To change a cutter, the user holds a small spindle still with one spanner and turns its collet nut with another. The spindle's collar has two flats 10 mm apart and 6.5 mm high, directly under the machine's head; the nut has a 10 mm hexagon, 4.5 mm high, a little lower. Both spanners are on at once. Tightening takes about 2 N m by hand. The same pattern should serve both places, and it lies loose on a school bench, so it must resist knocks and rust. Each machine needs two, or 4,000 a year.

A flat spanner fits both places if it is thin. At 1.9 mm it goes under the head on the 6.5 mm flats and on the 4.5 mm hexagon, with room between the two. One outline from C45 sheet, laser cut, needs no bending or forging.

The mouth is 10.2 mm wide, 0.2 mm over the flats, with rounded inner corners against cracking. The head is 21 mm across, which leaves 5.4 mm for each jaw. At 2 N m, a corner of the hexagon, whose sides are 5.8 mm, pushes with 345 N. About 5.7 mm from the jaw's root, that gives 345 x 5.7 / 9.2 mm³ = 210 MPa.

The sheet would bear that soft, but the contact edge is only 1.9 mm wide and would roll over. So it is hardened to about 42 HRC, then tumbled and zinc plated. Plating leaves hydrogen in steel this hard, and a jaw could later snap under load. So the spanners are baked at about 200 °C for 14 hours, starting within four hours of plating and before any passivation.

A length of 75 mm asks for some 35 N at the handle.

CAD program (OpenSCAD, mm):

```openscad
// Spanner. One turns the collet nut, the other holds the spindle by its flats.

$fn = 96;

SPANNER_L = 75;
SPANNER_HEAD_D = 21;
SPANNER_W = 10;
SPANNER_T = 1.9;
SPANNER_GAP = 10.2;

HEAD_FILLET = SPANNER_W;
GAP_R = 3;
TIP_R = 0.8;

module handle() {
    hull()
        for (y = [SPANNER_W / 2, SPANNER_L - SPANNER_HEAD_D / 2 - SPANNER_W / 2])
            translate([0, y])
                circle(d = SPANNER_W);
}

module gap() {
    translate([0, 3 - SPANNER_HEAD_D / 2])
        offset(r = GAP_R)
            square([SPANNER_GAP - 2 * GAP_R, SPANNER_HEAD_D - 2 * GAP_R], center = true);
}

module spanner_outline() {
    // Round the tips of the jaws
    offset(r = TIP_R) offset(delta = -TIP_R)
        difference() {
            // Blend the handle into the head
            offset(r = -HEAD_FILLET) offset(delta = HEAD_FILLET)
                union() {
                    circle(d = SPANNER_HEAD_D);
                    handle();
                }
            gap();
        }
}

linear_extrude(height = SPANNER_T)
    spanner_outline();
```
